When a survey vehicle surfaces, its satellite and wireless antenna must stand clear of the hull. This piece holds the antenna up.

Datum: the step in the foot on which it stands, 70 mm below the top of the hull.

- Foot: round socket of 45.2 mm, 34 mm deep, with one set screw from the side; the lead comes up through a 24 mm hole.
- Antenna: 34.8 mm across and 80 mm long, potted inside the top end, its lower end at least 130 mm above the hull.
- A lamp head with a 45.2 mm socket is cemented over the top.
- A line may catch the lamp, 325 mm up, with 100 N.
- Sea water to 1000 m, with no trapped air; sun on deck.
- Five a year.

The antenna sits inside the wall, so the wall must let radio through. That rules out metal. PVC does, and takes cement well. Its pipe comes in 40 and 50 mm, not in 45, so the mast is turned and bored from 50 mm bar, then drilled from the side.

The tube is 45 mm outside, to fit both sockets, with a 5 mm wall. Its 35 mm bore takes the antenna with 0.1 mm a side for potting. At 296 mm long, the antenna's lower end stands at 216 mm, which is 146 mm above the hull.

A line that catches the lamp bends the tube most at the mouth of the foot: 100 × 291 / 5670 = 5 MPa, about a tenth of what PVC bears.

The top end is potted shut, so air would stay under the antenna and lose its lift with depth. One 6 mm hole in the side, right under the antenna, lets it out as water rises from the foot. Its centre is at 213 mm, so that its upper edge meets the antenna's lower end. A hole 3 mm lower would keep 2.9 cm³ of air in the bore above it.

The part in CadQuery (millimetres):

```python
"""Mast."""

import cadquery as cq

VENT_HOLE = 6
MAST_R = 22.5
MAST_WALL = 5
MAST_FOOT = 930
MAST_TOP = 1255
FLASHER_H = 14
MAST_CAP_T = 5
MAST_LAP = 2
MAST_NECK = 12
ANTENNA_L = 80

MAST_L = MAST_TOP - MAST_FOOT - MAST_CAP_T - FLASHER_H + MAST_LAP - MAST_NECK


def make_mast():
    tube = cq.Workplane("XY").circle(MAST_R).circle(MAST_R - MAST_WALL).extrude(MAST_L)
    # lets the air out; its upper edge meets the antenna's lower end
    vent = (
        cq.Workplane("ZX", origin=(0, MAST_R, MAST_L - ANTENNA_L - VENT_HOLE / 2))
        .circle(VENT_HOLE / 2)
        .extrude(-MAST_R)
    )
    return tube.cut(vent)


result = make_mast()
```
